One of two gripping fingers on a robot's hand, kept parallel by two links.
- Datum: the first link's pin. x points away from the other finger, y forward.
- First link: ends in two bars, 5 mm thick, whose outer faces are 44 mm apart.
- Second link: one central eye, 16 mm high, on a pin at x = 16, y = -18.
- Both pins are 5 mm; the links turn freely on them and have 5 mm end radii. They swing from straight back to 54° inward, and 3° the other way.
- A rubber pad, 64 × 42 mm, starts at y = 8 with its back at x = -1. It has two 3.9 mm pegs, 2.2 long, at y = 26 and 52. It must lean in by 0.35°, to cancel play under load.
- Load: up to 310 N on the pad with the jaws wide open, at worst at its tip.
- Outdoors, low mass. 200 a year.

Low mass and a slim tip point to 7075, milled from a block in four set-ups: from above, from below and from both sides.

The finger is 44 mm high, as tall as the first link, and reaches 73 mm forward, just past the pad. Steps above and below leave 33.8 mm between the link's bars. A 16.2 mm slot through the rear takes the second link's eye. Both cuts run on far enough for the links to swing.

The pins are pressed into the finger, in eyes reamed in line, and the links turn on them.

The slot leaves at least 7 mm of thickness in front of the pins. A force of 310 N at the tip bends it there with 310 × 67 = 20.8 N m, or 58 MPa over the 44 mm height. From there the finger tapers to its tip. The pad's seat is milled at 0.35°, with two 4 mm holes for its pegs, so the pad itself can be plain.

The part in FreeCAD (millimetres):

```python
"""Finger. The origin lies on the pin of the first link, here called the ladder: x outward, y forward."""

import FreeCAD as App
import Part
from FreeCAD import Vector
from math import hypot, radians, tan

N7 = 0.02  # taken off the hole that grips a pin
LINK_PIVOT = (31, 62)
LADDER_PIVOT = (15, 80)
JAW_PIN = 5
LINK_H = 16
LADDER_H = 44
LADDER_BAR = 5
FINGER_L = 73
PAD_SEAT = 1
PAD_START = 8
PAD_PEGS = (26, 52)
PAD_TOE = 0.35  # the pads lean together by what the pins' play and the load splay them
X, Y, Z = Vector(1, 0, 0), Vector(0, 1, 0), Vector(0, 0, 1)


def on_top(points, z):
    return [Vector(x, y, z) for x, y in points]


def drilled(shape, places, d, depth, direction):
    return shape.cut([Part.makeCylinder(d / 2, depth, p, direction) for p in places])


def outline(corners, z):
    """A closed polygon as a face at height z."""
    points = on_top(corners, z)
    return Part.Face(Part.makePolygon(points + points[:1]))


def oblong(xs, ys, zs, axis, radius):
    """A box between the given limits, its edges along the axis rounded."""
    box = Part.makeBox(xs[1] - xs[0], ys[1] - ys[0], zs[1] - zs[0], Vector(xs[0], ys[0], zs[0]))
    edges = [e for e in box.Edges if (e.Vertexes[1].Point - e.Vertexes[0].Point).cross(axis).Length < 1e-6]
    return box.makeFillet(radius, edges)


def on_seat(y):
    return (-PAD_SEAT - (y - PAD_START) * tan(radians(PAD_TOE)), y)


FINGER_EYE = (LINK_PIVOT[0] - LADDER_PIVOT[0], LINK_PIVOT[1] - LADDER_PIVOT[1])
PAD_PLACE = App.Placement(Vector(-PAD_SEAT, PAD_START, 0), App.Rotation(Z, PAD_TOE))

(ex, ey), half, ear, fork = FINGER_EYE, LADDER_H / 2, LADDER_H / 2 - LADDER_BAR - 0.1, (-LINK_H / 2 - 0.1, LINK_H / 2 + 0.1)
plan = [on_seat(FINGER_L), on_seat(5), (-5.5, 1), (-5.5, -4), (ex - 7, ey - 3), (ex - 3, ey - 7), (ex + 4, ey - 7), (ex + 7.5, ey - 1), (9, 13), (5, FINGER_L)]

finger = outline(plan, -half).extrude(Vector(0, 0, LADDER_H))
finger = finger.makeFillet(6.5, [e for e in finger.Edges if hypot(e.CenterOfMass.x - plan[1][0], e.CenterOfMass.y - plan[1][1]) < 0.01])
for s in (-1, 1):
    zs = sorted((s * ear, s * (ear + LADDER_BAR * 2)))
    finger = finger.cut(oblong((-20, 7), (-40, 6), zs, Z, 3.3))
finger = finger.cut(oblong((-30, 30), (-40, -7), fork, X, 3.3))
finger = finger.cut(oblong((6, 26), (-20, 12), fork, X, 3.3))
finger = drilled(finger, on_top([(0, 0), FINGER_EYE], half), JAW_PIN - N7, LADDER_H, -Z)
pegs = [PAD_PLACE.multVec(Vector(0, y - PAD_START, 0)) for y in PAD_PEGS]
finger = drilled(finger, pegs, 4, 3, PAD_PLACE.Rotation.multVec(X))

result = finger.removeSplitter()
Part.show(result)
```
